Ten times a year a camera mast needs a top fitting that closes its tube, 53.98 mm outside and 49.98 mm inside, and carries a rotating spindle under a tilting moment of up to 3 N m in the rain. Heights count from the tube's top edge: two 25 x 37 x 7 mm ball bearings sit at -18 to -11 and +7 to +14, the spindle is 27.9 mm across above them with a 2 mm O-ring in a 24.7 mm groove at +20, and its 30 mm collar begins at +26. Three M3 screws come through the tube at -9, at 90, 210 and 330 degrees, and a drive unit hangs from three M3 studs on a 21.5 mm radius at 60, 180 and 300 degrees, entering from -18. A 3 mm retaining ring on the same studs, and an 18 mm spacer bush between the outer rings, hold both bearings up.

The bearings' centres are 25 mm apart, so 3 N m loads each with 3 / 0.025 = 120 N. What matters is that both seats share one axis. I turn the cap from 6061 and cut the 37 mm bore and the 49.8 mm spigot in one chucking.

The bore ends in a shoulder at +14 for the upper outer ring. A 34 mm relief behind it keeps the shoulder off the inner ring. Above that, the 28.1 mm mouth squeezes the spindle's O-ring to (28.1 - 24.7) / 2 = 1.7 mm.

The spigot's wall is 6.4 mm thick, enough for the studs' 8 mm deep threads. A groove at -3.5 holds a 47 x 1.5 mm O-ring against the tube, above the screws. The screws lie outside this seal and their holes run through into the bore, so they go in with threadlocker on thread and head to keep the rain out. Outside, a 53.98 mm rim sits on the tube, and a cone sheds rain and ends 0.5 mm below the spindle's collar.

The model, in CadQuery:

```python
"""Mast cap."""

import cadquery as cq

EDGE = 0.3  # break of turned edges; the bore's lead-ins are 0.5
PITCH = 0.5  # ISO metric, M3
TUBE_D = 53.975
THIRDS = (0, 120, 240)
CAP_TOP = 25.5
CAP_LOW, SPIGOT_D, CAP_SCREW_Z, CAP_SCREWS = -18, 49.8, -9, [a + 90 for a in THIRDS]  # the spigot and its three flush screws
CAP_SEAL_Z, CAP_GROOVE = -3.5, (47.6, 2)  # for an O-ring 47 x 1.5
PAN_BEARINGS_Z = (CAP_LOW, 7)
STAY_R = 21.5

OUTSIDE = [
    (SPIGOT_D / 2 - EDGE, CAP_LOW),
    (SPIGOT_D / 2, CAP_LOW + EDGE),
    (SPIGOT_D / 2, 0),
    (TUBE_D / 2 - EDGE, 0),
    (TUBE_D / 2, EDGE),
    (TUBE_D / 2, 3),
    (25.5, 4.5),
    (25.5, 9),
    (15.5, CAP_TOP),
]
BORE = [
    (19, CAP_LOW),
    (18.5, CAP_LOW + 0.5),
    (18.5, PAN_BEARINGS_Z[1] + 7),
    (17.5, PAN_BEARINGS_Z[1] + 7),
    (17, PAN_BEARINGS_Z[1] + 7.5),
    (17, PAN_BEARINGS_Z[1] + 8),
    (14.55, PAN_BEARINGS_Z[1] + 8),
    (14.05, PAN_BEARINGS_Z[1] + 8.5),
    (14.05, CAP_TOP - 0.5),
    (14.55, CAP_TOP),
]

cap = cq.Workplane("XZ").polyline(OUTSIDE + BORE[::-1]).close().revolve(360, (0, 0, 0), (0, 1, 0))

# Blind threads, with three pitches of core hole under them.
stays = cq.Workplane("XY", origin=(0, 0, CAP_LOW)).polarArray(STAY_R, 60, 360, 3)
cap = cap.cut(stays.circle(3 / 2).extrude(8))
cap = cap.cut(stays.circle((3 - PITCH) / 2).extrude(8 + 3 * PITCH))

groove = (
    cq.Workplane("XY", origin=(0, 0, CAP_SEAL_Z))
    .circle(TUBE_D / 2)
    .circle(CAP_GROOVE[0] / 2)
    .extrude(CAP_GROOVE[1] / 2, both=True)
)
cap = cap.cut(groove)

screw = cq.Workplane("YZ", origin=(SPIGOT_D / 2, 0, CAP_SCREW_Z)).circle(3 / 2).extrude(-8)
for angle in CAP_SCREWS:
    cap = cap.cut(screw.rotate((0, 0, 0), (0, 0, 1), angle))

result = cap
```
